Under a machine table hangs a steel plate with a belt drive and two air cylinders. Four distance pieces set the gap between table and plate.

- The table's underside and the plate's top face are 55 mm apart and must stay parallel.
- At each corner of a 220 x 110 mm rectangle, an M8 screw comes up through the plate and the distance piece into the table. It is tightened to about 16 kN.
- The cylinders push upward against the table's side with 980 N each, 160 mm either side of the middle. When one works alone, the plate pulls on each of the two nearest screws with about 600 N.
- A belt runs 19.5 mm from a screw's axis.
- Dry, indoors; 160 a year.

The cylinders' 600 N pulls the plate away from the table, and the screw's 16 kN keeps the joint shut. The distance piece therefore only has to bear the clamping force and stay the right length.

A plain round tube does that. I take 20 mm 6061-T6 bar, face it to 55 mm and drill it 9 mm for the M8 screw. The 0.5 mm chamfers leave an end face of 19 mm outside and 9 mm inside, or 220 mm². The screw presses on it with 73 N/mm², far below the alloy's yield of about 275. Steel would gain nothing here.

At 10 mm radius it clears the belt by 9.5 mm. All four are faced to one length, because a difference would tilt the plate and its belts.

The model, in CadQuery:

```python
"""Standoff."""

import cadquery as cq

CLEARANCE = {3: 3.4, 4: 4.5, 5: 5.5, 6: 6.6, 8: 9, 10: 11}
TABLE_T = 25
INDEX_PLATE_Z = (-88, -80)


def make_standoff(lead=0.5):
    """A round tube, chamfered outside at both ends. z = 0 is the table's top face, 25 mm above its underside."""
    return (
        cq.Workplane("XY", origin=(0, 0, INDEX_PLATE_Z[1]))
        .circle(20 / 2)
        .extrude(-TABLE_T - INDEX_PLATE_Z[1])
        .edges("%CIRCLE")
        .chamfer(lead)
        .faces(">Z")
        .workplane()
        .hole(CLEARANCE[8])
    )


result = make_standoff()
```
